- Closes the rear of a 60 mm servo motor over its encoder and carries the encoder lead's outlet.
- Datum: shaft axis and the housing's rear face; x toward the leads, depths rearward.
- Housing: 59.3 mm square with recessed corners; rim 53.25 mm across, 3.2 long, with a 52 x 1 O-ring at depth 1.6.
- M2.5 threads at (26.5, -16.2) and every quarter turn. At (26.5, 16.2) and every quarter turn, a 5.5 mm screw head stands 1 mm proud.
- Encoder board: 44 mm across, rear face at depth 10.9, parts up to 14.1.
- Outlet hood: foot 10.6 x 19 mm, turned 20 degrees, on a flat at x = 32.3, centred at y = 10.5, depth 8.3; four 1.6 mm tapping screws on 5.2 x 14.4. A plug 7.6 mm wide passes through.
- IP65; housing at about 125 °C.
- 20,000 a year.

The cover needs a sealed bore, a side outlet and many small recesses, which one injection moulding gives without machining. Glass-filled PBT stands the housing's heat.

The base follows the housing's outline for 7.5 mm. Its 53.5 mm bore squeezes the O-ring by about a quarter. Behind it a 49.5 mm drum, 9 mm long, holds the board. The room inside is about 45.3 mm across at the board, 0.65 mm clear all round, and ends 0.4 mm behind the tallest part. The end wall is 2 mm.

The drum is narrower than the base, so the four cover screws' heads sit beside it on the base. Pockets 1.7 mm deep leave 0.7 mm over the housing's own screw heads.

A rectangular duct joins the drum to the hood's flat. Its port is 7 x 8.7 mm, so the plug passes. The hood's screws cut their thread in 1.3 mm holes, 4.6 deep. Drafted walls let the piece leave the mould; a slide forms the port.

The part in FreeCAD (millimetres):

```python
"""Cover. Its origin is on the shaft's axis in the housing's rear face; Z points to the motor's front, so depths are negative.
Only the hood's z counts from the motor's mounting face, 114 mm ahead of that origin."""

import FreeCAD as App
import Part
from FreeCAD import Vector
from math import cos, radians, sin, tan

FRAME = 60
FRONT_L, STATOR_L, REAR_L, COVER_BASE_L, DRUM_L = 16, 65, 33, 7.5, 9
STATOR_Z = -FRONT_L
REAR_Z = STATOR_Z - STATOR_L
COVER_Z = REAR_Z - REAR_L
LOBE, RECESS, LOBE_R, RECESS_R = 19.9, 20.4, 1.5, 5
BODY_SCREW_AT = (26.5, 16.2)
NOTCH_AT = (23.5, 12.7)
NOTCH_R = 3.3
COVER_NOTCH = 1.7
SKIN_DRAFT = 0.6
DRAFT = 1
GATE_STOCK = 0.8
POCKET_CORNER_R = 1.2
RIM_D = 53.5
RIM_L = 3.2
M25_HOLE = 2.9
DRUM_D = 49.5
DRUM_R = 1.5
COVER_WALL = 2
COVER_EDGE_R = 0.5
COVER_L = COVER_BASE_L + DRUM_L
COVER_SIZE = FRAME - 2 * (REAR_L + GATE_STOCK) * tan(radians(SKIN_DRAFT))
DUCT_Y, SEAT_X, SEAT_Y, SEAT_T = (4, 17), 32.3, (-0.5, 21.5), 5.2
ENCODER_PORT, ENCODER_PORT_L = (7, 8.7), 11.5  # the signal plug passes through it
ENCODER_HOOD = dict(body=(10, 10.8), flange=(10.6, 19), screws=(5.2, 14.4), screw=1.6, r=1.5, h=11.1, axis=5.8, at=(SEAT_X, 10.5, -122.3), slant=20)
COVER_PILOT_HOLE = 1.3
PILOT_L = 4.6


def polar(r, angle):
    return r * cos(radians(angle)), r * sin(radians(angle))


def pinwheel(x, y):
    return [(x, y), (-y, x), (-x, -y), (y, -x)]


def outline_wire(corners, z, inset=0):
    """A closed outline through counter-clockwise (x, y, radius) corners, moved inwards by inset."""
    points = [Vector(x, y, z) for x, y, r in corners]
    bends = []
    for k, p in enumerate(points):
        r = corners[k][2]
        u = (p - points[k - 1]).normalize()
        v = (points[(k + 1) % len(points)] - p).normalize()
        turn = u.x * v.y - u.y * v.x  # negative in a recess
        p = p + (v - u) * (inset / turn)
        if r:
            r = r - inset if turn > 0 else r + inset
            t = r * abs(turn) / (1 + u.dot(v))
            centre = p + (v - u) * (r / abs(turn))
            middle = centre + (p - centre).normalize() * r
            bends.append([p - u * t, middle, p + v * t])
        else:
            bends.append([p])
    edges = []
    for k, bend in enumerate(bends):
        edges.append(Part.LineSegment(bends[k - 1][-1], bend[0]).toShape())
        if len(bend) == 3:
            edges.append(Part.Arc(*bend).toShape())
    return Part.Wire(edges)


def tapered(corners, z, length, taper):
    """A drafted prism from z to z + length; a positive taper narrows it."""
    inset = abs(length) * tan(radians(taper))
    return Part.makeLoft([outline_wire(corners, z), outline_wire(corners, z + length, inset)], True, True)


def tapered_disc(r, z, depth, taper):
    """A drafted disc from z downwards."""
    return Part.makeCone(r, r - depth * tan(radians(taper)), depth, Vector(0, 0, z), Vector(0, 0, -1))


def rectangle(x0, y0, x1, y1, r=0):
    return [(x0, y0, r), (x1, y0, r), (x1, y1, r), (x0, y1, r)]


BODY_SCREWS = pinwheel(*BODY_SCREW_AT)
COVER_SCREWS = pinwheel(BODY_SCREW_AT[0], -BODY_SCREW_AT[1])


def seat(hood, origin_z=0):
    """The face that a hood is screwed to: X along its lead, Z away from the motor."""
    x, y, z = hood["at"]
    along_z, along_y = polar(1, hood["slant"])
    turn = App.Rotation(Vector(0, along_y, along_z), Vector(0, -along_z, along_y), Vector(1, 0, 0), "ZXY")
    return App.Placement(Vector(x, y, z - origin_z), turn)


def body_outline(size=FRAME):
    """A square with a rounded recess in each corner, for the mounting screws' key."""
    less = (FRAME - size) / 2
    corner = [(size / 2, LOBE - less, LOBE_R), (RECESS - less, RECESS - less, RECESS_R), (LOBE - less, size / 2, LOBE_R)]
    return [(*pinwheel(x, y)[k], r) for k in range(4) for x, y, r in corner]


def screw_notches():
    """Room for the four body screws' heads."""
    x, y = NOTCH_AT
    notch = tapered(rectangle(x, y, x + 14, y + 14, NOTCH_R), -COVER_NOTCH, COVER_NOTCH + 1, -DRAFT)
    return [notch.rotated(Vector(0, 0, 0), Vector(0, 0, 1), 90 * k) for k in range(4)]


base = tapered(body_outline(COVER_SIZE), 0, -COVER_BASE_L, SKIN_DRAFT)
base = base.makeFillet(COVER_EDGE_R, [e for e in base.Edges if e.CenterOfMass.z < -COVER_BASE_L + 0.01])
drum = tapered_disc(DRUM_D / 2, -COVER_BASE_L, DRUM_L, 2 * DRAFT)
drum = drum.makeFillet(DRUM_R, [e for e in drum.Edges if e.CenterOfMass.z < -COVER_L + 0.01])

# Duct from the drum to the encoder hood's seat
duct_x = SEAT_X - (FRAME - 20) / 2
seat_x = SEAT_X - SEAT_T - 0.3
duct = tapered([
    (duct_x, DUCT_Y[0], 0),
    (seat_x, DUCT_Y[0], 0),
    (seat_x, SEAT_Y[0], 0),
    (SEAT_X + SEAT_T, SEAT_Y[0], 0),
    (SEAT_X + SEAT_T, SEAT_Y[1], 0),
    (seat_x, SEAT_Y[1], 0),
    (seat_x, DUCT_Y[1], 0),
    (duct_x, DUCT_Y[1], 0),
], 0, -COVER_L, DRAFT)
duct = duct.cut(Part.makeBox(FRAME, FRAME, FRAME, Vector(SEAT_X, -FRAME / 2, -FRAME / 2)))
cover = base.fuse(drum).removeSplitter().fuse(duct).removeSplitter()

cuts = [
    tapered_disc(RIM_D / 2, 0, COVER_BASE_L - COVER_WALL, SKIN_DRAFT),
    Part.makeCone(RIM_D / 2 - 0.1, RIM_D / 2 + 0.2, 0.6, Vector(0, 0, -0.6)),
    tapered_disc(DRUM_D / 2 - COVER_WALL + 0.1, 0, COVER_L - COVER_WALL, DRAFT),
]
duct_top = -RIM_L - 1
duct_depth = COVER_L - COVER_WALL - RIM_L - 1
passage = tapered(rectangle(duct_x, DUCT_Y[0] + COVER_WALL, SEAT_X, DUCT_Y[1] - COVER_WALL), duct_top, -duct_depth, DRAFT)
cuts.append(passage.common(tapered_disc(RIM_D / 2 - 0.2, duct_top, duct_depth, DRAFT)))
cuts += screw_notches()
for x, y in COVER_SCREWS:
    cuts.append(Part.makeCone(M25_HOLE / 2, M25_HOLE / 2 + 0.1, COVER_BASE_L, Vector(x, y, -COVER_BASE_L)))
for x, y in BODY_SCREWS:  # cored out
    cuts.append(Part.makeCone(1.4, 1.5, COVER_BASE_L - COVER_WALL, Vector(x, y, COVER_WALL - COVER_BASE_L)))

hood_seat = seat(ENCODER_HOOD, COVER_Z).toMatrix()
port_x, port_y = ENCODER_PORT[0] / 2, ENCODER_PORT[1] / 2
port = tapered(rectangle(-port_x, -port_y, port_x, port_y, POCKET_CORNER_R), 0, -ENCODER_PORT_L, DRAFT)
cuts.append(port.transformed(hood_seat))
screw_x, screw_y = ENCODER_HOOD["screws"]
for x in (-screw_x / 2, screw_x / 2):
    for y in (-screw_y / 2, screw_y / 2):
        pilot = Part.makeCylinder(COVER_PILOT_HOLE / 2, PILOT_L, Vector(x, y, -PILOT_L))
        cuts.append(pilot.transformed(hood_seat))

for tool in cuts:
    cover = cover.cut(tool)

result = cover.removeSplitter()
Part.show(result)
```
